A rocking lever opens two small 480 V contacts at one end of its travel. This cam, fixed to the lever, does the pushing and keeps the earthed lever insulated from them.

Datum: the pivot axis and the lever's middle plane. Angles are for end position N; 270° points straight down. From N the lever turns 88° toward larger angles to reach E.

- Pivot: a 3 mm rod.
- Lever leg: inner face 25.5 mm from the middle plane, with an M4 stud pointing inward, 13 mm from the axis at 45°.
- Two push pins below the axis, 6.35 and 19.05 mm from the middle plane on the leg's side. Their tips rest 6.2 mm from the axis.
- At N, and for 20° before it, both pins are pressed 2 mm or more. For the first 25° from E both are free.
- Pin force 3 to 4 N each. Fixed parts begin 9.5 mm below the axis.
- Another cam fills the far side of the middle plane.
- 3,000 a year.

One barrel covers both pins. Its base circle of 5.5 mm leaves each pin 0.7 mm free, and a lobe of 8.5 mm presses it 2.3 mm while staying inside the 9.5 mm limit. The lobe runs from 240° to 280°, with straight flanks tangent to the base circle, so the pins are fully down well before N.

PA6 insulates and slides well, and moulding gives lobe, barrel and arm in one shot. The barrel needs 0.6° of draft, so it has its true size at the outer pin; at the inner one the lobe is 0.13 mm lower and still presses 2.2 mm.

An arm 5 mm thick reaches the stud through a 4.5 mm hole. The barrel stops 0.4 mm short of the middle plane, clear of the other cam. A coring nearly 17 mm deep from that end, and smaller ones in lobe and arm, keep the walls thin enough to cool without sinking.

CAD program (CadQuery, mm):

```python
"""Normal cam."""

import cadquery as cq
from math import acos, cos, degrees, radians, sin, tan

DRAFT, RIB_DRAFT, CORE_R = 1, 0.6, 1
SHEET = 1.5
PLAY = 0.2
RUN = 0.05  # the arm's blend starts twice this deep under the barrel's base circle
CLEAR = {3: 3.4, 4: 4.5, 5: 5.5, 6: 6.6, 8: 8.4}


def polar(radius, angle, centre=(0, 0)):
    return centre[0] + radius * cos(radians(angle)), centre[1] + radius * sin(radians(angle))


CAM_BASE = 5.5
CAM_LOBE = 8.5
CONTROL_PITCH = 12.7
CONTROL_CELLS = [k * CONTROL_PITCH for k in (-1.5, -0.5, 0.5, 1.5)]
LEVER_W = 54
LEVER_R = 25
LEVER_ANGLE = 45
LEVER_STUD_R = 13
PIVOT_D = 3
CAM_ARM, CAM_BLEND, CAM_L = 5, 1.5, LEVER_W / 2 - SHEET
CAM_GAP = 0.8  # between the two barrels, so that each cam seats on its own leg of the bent lever
CAM_CORE, LOBE_CORE = (5.5, 17, 2), (2.6, 7, 5)  # corings: diameter, depth, reach toward the lobe
NORMAL_LOBE = (240, 280)


def side(x):
    """Workplane in (y, z); it extrudes toward +x."""
    return cq.Workplane("YZ", origin=(x, 0, 0))


def middle(pair):
    return sum(pair) / 2


def cam_profile(plane, base, lobe, angles):
    """Draw a base circle with a lobe between two angles and tangent flanks."""
    flank = degrees(acos(base / lobe))
    rise, start, end, fall = polar(base, angles[0] - flank), polar(lobe, angles[0]), polar(lobe, angles[1]), polar(base, angles[1] + flank)
    return (
        plane.moveTo(*rise)
        .lineTo(*start)
        .threePointArc(polar(lobe, middle(angles)), end)
        .lineTo(*fall)
        .threePointArc(polar(base, middle(angles) + 180), rise)
        .close()
    )


def cored(sketch, length, radius=CORE_R, angle=RIB_DRAFT):
    """A mould's core: with draft and round corners at its far end."""
    end = ">X" if length > 0 else "<X"
    return sketch.extrude(length, taper=angle).faces(end).edges().fillet(radius)


lobe = NORMAL_LOBE
way = -1

root, grown = way * CAM_L, (CAM_L - CONTROL_CELLS[-1]) * tan(radians(RIB_DRAFT))
core_d, core_depth, core_r = LOBE_CORE

cam = (
    side(root)
    .center(*polar(LEVER_STUD_R / 2, LEVER_ANGLE))
    .slot2D(LEVER_STUD_R + 2 * CAM_BASE + 1, 2 * CAM_BASE + 1, LEVER_ANGLE)
    .extrude(-way * (CAM_ARM + CAM_BLEND), taper=DRAFT)
)

# The arm blends into the barrel
face, neck = way * (CAM_L - CAM_ARM), CAM_BASE - 2 * RUN
cam = cam.cut(
    cq.Workplane("XY")
    .moveTo(0, neck)
    .lineTo(face - way * CAM_BLEND, neck)
    .tangentArcPoint((face, neck + CAM_BLEND), relative=False)
    .lineTo(face, LEVER_R)
    .lineTo(0, LEVER_R)
    .close()
    .revolve(360, (0, 0, 0), (1, 0, 0))
)
cam = cam.union(
    cam_profile(side(root), CAM_BASE + grown, CAM_LOBE + grown, lobe)
    .extrude(-way * (CAM_L - CAM_GAP / 2), taper=RIB_DRAFT)
)

# Corings in barrel, lobe and arm
barrel_core = (
    side(0)
    .center(*polar(CAM_CORE[2] / 2, middle(lobe)))
    .slot2D(CAM_CORE[2] + CAM_CORE[0], CAM_CORE[0], middle(lobe))
)
cam = cam.cut(cored(barrel_core, way * CAM_CORE[1]))
for at, diameter, depth in (
    (polar(core_r, middle(lobe)), core_d, core_depth),
    (polar(LEVER_STUD_R / 2, LEVER_ANGLE), CAM_ARM, CAM_ARM / 2),
):
    cam = cam.cut(cored(side(root).center(*at).circle(diameter / 2), -way * depth))

pivot = (
    side(way * CAM_CORE[1])
    .circle((PIVOT_D + PLAY) / 2)
    .extrude(way * (CAM_L - CAM_CORE[1]), taper=-RIB_DRAFT)
)
stud = (
    side(root)
    .center(*polar(LEVER_STUD_R, LEVER_ANGLE))
    .circle(CLEAR[4] / 2)
    .extrude(-way * CAM_ARM, taper=RIB_DRAFT)
)
result = cam.cut(pivot).cut(stud)
```
